When the door of an air shower is thrown wide open, a rubber buffer on it strikes the end face of the side case, a 1 mm sheet that needs support from inside at that spot; 500 supports are needed a year. Someone may push the open leaf with 300 N at its edge, 712 mm from the hinge axis, and as the buffer bears 99 mm from that axis it presses with 300 × 712 / 99 = 2,160 N. It meets the sheet 61 mm from the cabin face and is 12 mm high, the sheet's inside is flat from 3.5 to 221.5 mm, where it folds into the case's front and back walls, and filtered air flows past inside.

The sheet would dent under 2,160 N, but the folds at its edges are stiff. A beam from fold to fold takes the push there. I make it 218 mm long, just the flat width.

It is a channel with its back on the sheet, 50 mm wide, so the 12 mm buffer still lands on it if the door hangs a little high or low. The legs stand 25 mm into the case. The buffer bears 57.7 mm from one end, so the moment is 2,160 × 57.7 × 160.3 / 218 = 91,600 N mm. In 4 mm sheet the section has a modulus of about 1,170 mm³, which gives 78 MPa. S235 yields at 235, so as a beam the channel springs back.

Its back sets the thickness. The buffer presses on it midway between the legs, which are 42 mm apart. A strip of the back as wide as that span takes 2,160 × (42 − 6) / 4 = 19,440 N mm on 42 × 4² / 6 = 112 mm³. That is 174 MPa, so the back springs back too. Sheet of 2 mm would do for the beam, at 143 MPa, but not here: with the legs 46 mm apart the same sum gives 21,600 / 30.7, some 700 MPa or three times the yield stress, and the back would dent.

It has no holes, as it is welded to the sheet. Laser cutting and two folds make it, and it is powder coated together with the case. Powder doesn't reach between its back and the sheet, so the seam round it gets a bead of silicone after coating, which keeps rust out of the filtered air.

CAD program (build123d, mm):

```python
"""Stop backing. A channel on its back. It spans the end face from fold to fold where the open door bears on it.
The origin is the middle of its back, on the sheet's inside and 112.5 mm from the cabin face; x runs along the channel, and z into the case."""

from build123d import *

WIDTH = 1240
AISLE = 790
CASE = (WIDTH - AISLE) / 2
SKIN_R = 2.5  # inside the upright folds of the cases
T = 1.0
BRACE_W, BRACE_H, BRACE_T = 50, 25, 4  # in 2 mm sheet the buffer would dent the back between the legs
Z = Vector(0, 0, 1)


def outline(points, corners=()):
    """A closed sketch through the points; corners are (point, radius)."""
    with BuildSketch() as sketch:
        with BuildLine():
            Polyline(*points, close=True)
        make_face()
        for corner, radius in corners:
            fillet(sketch.vertices().sort_by_distance(Vector(corner))[0], radius)
    return sketch.sketch


def folded(points, t, radii=None):
    """Section of a folded sheet: one face runs through the points, the metal lies to its left. Inside radii are t unless given."""
    near = [Vector(p) for p in points]
    sides = [Z.cross(b - a).normalized() for a, b in zip(near, near[1:])]
    pairs = list(zip([sides[0], *sides], [*sides, sides[-1]]))
    far = [p + (a + b) * (t / (1 + a.dot(b))) for p, (a, b) in zip(near, pairs)]
    corners = []
    for k, r in enumerate(radii or [t] * (len(near) - 2), 1):
        outer, inner = (near[k], far[k]) if pairs[k][0].cross(pairs[k][1]).Z > 0 else (far[k], near[k])
        corners += [(outer, r + t), (inner, r)]
    return outline(near + far[::-1], corners)


y = BRACE_W / 2
with BuildPart() as p:
    extrude(Plane.YZ * folded([(-y, BRACE_H), (-y, 0), (y, 0), (y, BRACE_H)], BRACE_T), CASE / 2 - T - SKIN_R, both=True)

result = p.part
```
